Design the pipe that brings solvent from the drum valves down to the pump's inlet run. Take the lower connection as origin: x right, y back, z up, in mm.

- **Lower fitting:** at the origin, pointing up.
- **Upper fitting:** at (-100, 320, 321), pointing forward.
- Both are 3/4 in flare fittings: nose 19.1 outside, 15.85 bore, 13 long, with a 32 mm nut.
- **In the way:** a 19 mm waste pipe rises at (-9, 190) to z = 321 and runs on back. A shelf lies at z = 293 from y = 215 rearward. The right wall is at x = 46.

The liquid is isopropanol or PGMEA for chip making, so nothing may leach out and dead space must be small. Flow is 8 L/min, mostly under slight suction; design for 6.9 bar at 15 to 40 °C. Quantity: 60 a year.

PFA suits both solvents, leaches next to nothing and can be bent and flared hot. I use 3/4 in tube with a 1.6 mm wall. At 6.9 bar its hoop stress is 0.69 × 15.85 / (2 × 1.6) = 3.4 MPa. At 8 L/min the 197 mm² bore runs at 0.68 m/s, which keeps the suction loss low.

The tube goes straight up, slants back and to the left, then runs straight back into the upper fitting. That takes one bend of 90° and one of 34°, both at a radius of 50. A square route would need two 90° bends within the 100 mm offset, with 100 - 50 - 50 = 0 mm of straight between them. The slant leaves 115 mm. It also finishes the sideways move at y = 165, before the waste pipe at 190.

Each end is flared to 22.25 outside and slips over the fitting's nose, so the joint needs no O-ring and leaves hardly any dead space.

The model, in build123d:

```python
"""Suction riser."""

from build123d import *

MODULE_D = 762
SHEET = 2
SHELF_Z = 572
TUBE_D, TUBE_WALL, TUBE_BEND = 19.05, 1.6, 50
TUBE_R, BORE_R, FLARE_R = TUBE_D / 2, TUBE_D / 2 - TUBE_WALL, TUBE_D / 2 + TUBE_WALL
NOSE_L = 14
END_L = 26
CONNECTOR_L, LEG, LONG_LEG = 36, 42, 92
STRAIGHTS = {"Nipple tube": 22, "Short tube": 64, "Long tube": 144}
NIPPLE, SHORT, LONG = STRAIGHTS.values()
VALVE_W = 62
VALVE_AXIS = 28
VALVE_REACH = VALVE_W / 2 + CONNECTOR_L
COCK_REACH = 46
EARTH_TEE_L = 96
PUMP_PORT = 19
DAMPER_FLAT = 57
DAMPER_PLATE_T = 5
FILTER_HALF = 50
FILTER_INLET = 38
RUN_Z, FRONT_RUN_Y, REAR_RUN_Y, PUMP_X = 237, 110, 190, 375
FIRST_UNION_X = PUMP_X - PUMP_PORT + LONG_LEG
COCK_X = FIRST_UNION_X + NIPPLE + COCK_REACH
EARTH_TEE_X = COCK_X + COCK_REACH + NIPPLE + CONNECTOR_L + EARTH_TEE_L / 2
SUCTION_X = EARTH_TEE_X + EARTH_TEE_L / 2 + CONNECTOR_L + NIPPLE + LEG
TEE_PITCH = 2 * LEG + NIPPLE
WASTE_TEE_X = PUMP_X + PUMP_PORT + TEE_PITCH
SUPPLY_X = WASTE_TEE_X + LEG + SHORT + VALVE_REACH
DISCHARGE_X = SUPPLY_X + VALVE_REACH + NIPPLE + LEG
WASTE_X, WASTE_Y, WASTE_Z = 807, 300, 373
UPPER_Z = SHELF_Z + VALVE_AXIS
HEADER_X = [302 + k * TEE_PITCH for k in range(3)]  # behind the filter: two tools and the return to the drum
DRUM_X = [716 - k * TEE_PITCH for k in range(2)]
SHELF_VALVE_Y = MODULE_D - SHEET - END_L - SHORT - VALVE_REACH
HEADER_Y = SHELF_VALVE_Y - VALVE_REACH - NIPPLE - LEG
FILTER_X = HEADER_X[0]
FILTER_Y = HEADER_Y - LEG - LONG - CONNECTOR_L - FILTER_HALF
DAMPER_X, DAMPER_Y, RISER_Y, CROSSING_Z = 512, 385, 510, 470
BENT = {
    "Suction riser": [(SUCTION_X, FRONT_RUN_Y, RUN_Z + LEG), (SUCTION_X, FRONT_RUN_Y, UPPER_Z), (DRUM_X[0], 260, UPPER_Z), (DRUM_X[0], HEADER_Y - LEG, UPPER_Z)],
    "Discharge riser": [(DAMPER_X, DAMPER_Y, SHELF_Z + DAMPER_PLATE_T - CONNECTOR_L), (DAMPER_X, DAMPER_Y, CROSSING_Z), (DISCHARGE_X, RISER_Y, CROSSING_Z),
                        (DISCHARGE_X, RISER_Y, RUN_Z), (DISCHARGE_X, REAR_RUN_Y + LEG, RUN_Z)],
    "Filter feed": [(FILTER_X + FILTER_INLET, FILTER_Y + FILTER_HALF + CONNECTOR_L, UPPER_Z), (FILTER_X + FILTER_INLET, DAMPER_Y, UPPER_Z),
                    (DAMPER_X - DAMPER_FLAT - CONNECTOR_L, DAMPER_Y, UPPER_Z)],
    "Waste branch": [(WASTE_TEE_X, REAR_RUN_Y + LEG, RUN_Z), (WASTE_TEE_X, WASTE_Y, RUN_Z), (640, WASTE_Y, WASTE_Z), (WASTE_X - LEG, WASTE_Y, WASTE_Z)],
    "Waste riser": [(WASTE_X, WASTE_Y, WASTE_Z + LEG), (WASTE_X, WASTE_Y, UPPER_Z), (WASTE_X, SHELF_VALVE_Y - VALVE_REACH, UPPER_Z)],
}
CUT = Mode.SUBTRACT
X, Y, Z = Vector(1, 0, 0), Vector(0, 1, 0), Vector(0, 0, 1)


def outline(*corners):
    """A closed sketch through (x, y) or (x, y, radius); a negative radius is a chamfer."""
    with BuildSketch() as sketch:
        Polygon(*[corner[:2] for corner in corners], align=None)
        for x, y, radius in [corner for corner in corners if len(corner) == 3]:
            vertex = sketch.vertices().sort_by_distance((x, y, 0))[0]
            fillet(vertex, radius) if radius > 0 else chamfer(vertex, -radius)
    return sketch.sketch


def turned(*profile, mode=Mode.ADD):
    """Revolves a profile of (radius, z) about Z."""
    revolve(Plane.XZ * outline(*profile), Axis.Z, mode=mode)


def on(at, z=Z, x=None):
    """A place: origin, the way of the piece's z, and of its x."""
    return Location(Plane(at, x_dir=(Y if abs(z.X) > 0.9 else X) if x is None else x, z_dir=z))


def flare():
    with BuildPart() as part:
        turned((BORE_R, 0), (BORE_R, -1), (TUBE_R, -3), (TUBE_R, 1 - NOSE_L), (FLARE_R, 1 - NOSE_L), (FLARE_R, -2), (TUBE_R, 0))
    return part.part


def tube_ends(points):
    points = [Vector(p) for p in points]
    return [on(end, (inner - end).normalized()) for end, inner in (points[:2], points[:-3:-1])]


points = BENT["Suction riser"]

points = [Vector(p) - Vector(points[0]) for p in points]
with BuildPart() as part:
    with BuildLine():
        FilletPolyline(*points, radius=TUBE_BEND) if len(points) > 2 else Line(*points)
    with BuildSketch(Plane(tube_ends(points)[0])):
        Circle(TUBE_R)
        Circle(BORE_R, mode=CUT)
    sweep()
    with Locations(*tube_ends(points)):
        add(flare())

result = part.part
```
